Two pins under a drone's floor locate its removable cargo pod fore, aft and sideways, while separate latches hold it up. Each stands in a 5.1 mm hole through a 3 mm plywood floor that can be reached from both sides. Below, the pod has an 8.3 mm hole with a countersunk mouth; it starts 7 mm under the floor's lower face and is 12 mm deep, open below. A loaded pod of about 7 kg at 2 g puts 70 N sideways on each pin. The pod is offered up by hand every flight, outdoors and in the wet. Forty pins a year.

A pin that guides a pod home on every flight must resist wear and rust, so it is turned from 303 stainless, which also machines freely. The plain part is 8 mm in diameter, 0.15 mm clear all round in the pod's hole. It reaches 22 mm below the floor, and the last 4 mm taper to 5 mm to find the mouth.

A 12 mm flange, 2 mm thick, spreads the load on the plywood, and an M5 stud goes up through the floor to a nut. With 70 N acting about 15 mm down, the 3.8 mm undercut at the stud's root would see 195 MPa if it took all the bending. That is under the steel's yield, and the clamped flange relieves it. A 2 mm cross hole just under the flange takes a bar, so the pin can be held while the nut is tightened.

CAD program (FreeCAD, mm):

```python
"""Pod pin."""

import FreeCAD as App
import Part
from FreeCAD import Vector

POD_PIN = 8
POD_PIN_FLANGE = 12
POD_PIN_BAR_Z = -4.5


def rod(d, start, way, length):
    return Part.makeCylinder(d / 2, length, Vector(*start), Vector(*way))


def profile(points):
    """A face through points on the XZ plane."""
    corners = [Vector(x, 0, z) for x, z in points]
    return Part.Face(Part.makePolygon(corners + corners[:1]))


POD_PIN_PROFILE = [(0, 11), (2, 11), (2.5, 10.5), (2.5, 2), (1.9, 2), (1.9, 0), (POD_PIN_FLANGE / 2 - 0.3, 0), (POD_PIN_FLANGE / 2, -0.3), (POD_PIN_FLANGE / 2, -2),
                   (POD_PIN / 2, -2), (POD_PIN / 2, -18), (2.5, -22), (0, -22)]

pin = profile(POD_PIN_PROFILE).revolve(Vector(0, 0, 0), Vector(0, 0, 1), 360)
pin = pin.cut(rod(2, (0, -POD_PIN, POD_PIN_BAR_Z), (0, 1, 0), 2 * POD_PIN))  # for a tommy bar

result = pin
Part.show(result)
```
